- Front and both ends of a tube furnace's hinged lid, 600 x 370 mm outside.
- Datum: the tube's axis at mid-length, in the lid joint; x toward the outlet, y rearward, z up, in mm.
- The case below ends at z -0.75. Metal must not touch, as the halves close on insulation.
- The top cover's underside is at z 178.5; its folds have a 1.5 inside radius.
- An insulating ring, 116 in diameter, passes through each end on the axis.
- Screws from outside: collars M4 at y ±57, z 57 on both ends; fan M4 at y ±35, z 101 on the inlet end; latch M3 at x ±14, z 36 in front.
- Handle with its own M5 threads: x ±68, z 76; 60 N.
- Inside each end, at y 85, z 25, a pin with a 44 flange takes a gas strut's 120 N, 12.5 from the wall.
- 40 a year.

Three sides of the lid come from one strip of 1.5 mm DC01, about 1.33 m long and folded twice. The two front corners therefore need no weld or grinding. Laser and press brake need no special tool, which suits 40 a year.

- **Lower edge:** at z 0.75, so a 1.5 mm gap stays between lid and case when the insulation meets.
- **Upper edge:** at z 177, 1.5 mm under the cover. The wall so stays clear of the cover's inside radius, which begins there.
- **Ends:** half-round cut-outs of 118 mm leave 1 mm round the insulating ring.
- **Struts:** each puts 120 N x 12.5 mm = 1.5 N m into its end. The pin's flange spreads this over 44 mm and lies wholly on sheet, 7.6 mm from the cut-out.
- **Holes:** collars, fan and latch get holes for pressed-in nuts. The handle has its own threads and needs only 5.5 mm clearance holes.

The model, in CadQuery:

```python
"""Lid wall."""

import cadquery as cq

SHEET = 1.5
CLEAR = {3: 3.4, 4: 4.5, 5: 5.5, 6: 6.6}
CLINCH_HOLE = {3: 4.2, 4: 5.4, 5: 6.4, 6: 8.75}
CASE_L = 600
CASE_W = 370
LID_H = 180
SPLIT = 0.75
LID_TOP = LID_H - SHEET
INSERT_D = 116
COLLAR_SCREWS = [(-57, 57), (57, 57)]
HANDLE_Z = 76
HANDLE_SCREWS = [(-68, HANDLE_Z), (68, HANDLE_Z)]
LATCH_SCREWS = [(-14, 36), (14, 36)]
FAN_Z = 87
FAN_BRACKET_SCREWS = [(-35, 14), (35, 14)]

# Front and ends of the lid in one sheet, with an inside radius of one thickness
height = LID_TOP - SHEET - SPLIT
inside = (
    cq.Workplane("XY", origin=(0, SHEET, SPLIT))
    .box(CASE_L - 2 * SHEET, CASE_W, height, centered=(True, True, False))
    .edges("|Z and <Y")
    .fillet(SHEET)
)
wall = (
    cq.Workplane("XY", origin=(0, 0, SPLIT))
    .box(CASE_L, CASE_W, height, centered=(True, True, False))
    .edges("|Z and <Y")
    .fillet(2 * SHEET)
    .cut(inside)
)

# Seats of the collars, through both ends
collar_seats = (
    cq.Workplane("YZ")
    .circle((INSERT_D + 2) / 2)
    .extrude(CASE_L / 2, both=True)
)
collar_holes = (
    cq.Workplane("YZ")
    .pushPoints(COLLAR_SCREWS)
    .circle(CLINCH_HOLE[4] / 2)
    .extrude(CASE_L / 2, both=True)
)

# Handle and latch on the front
front = cq.Workplane("XZ", origin=(0, -CASE_W / 2, 0))
handle_holes = front.pushPoints(HANDLE_SCREWS).circle(CLEAR[5] / 2).extrude(-SHEET)
latch_holes = front.pushPoints(LATCH_SCREWS).circle(CLINCH_HOLE[3] / 2).extrude(-SHEET)

# Fan bracket on the left end
fan_holes = (
    cq.Workplane("YZ", origin=(-CASE_L / 2, 0, FAN_Z))
    .pushPoints(FAN_BRACKET_SCREWS)
    .circle(CLINCH_HOLE[4] / 2)
    .extrude(SHEET)
)

result = (
    wall.cut(collar_seats)
    .cut(collar_holes)
    .cut(handle_holes)
    .cut(latch_holes)
    .cut(fan_holes)
)
```
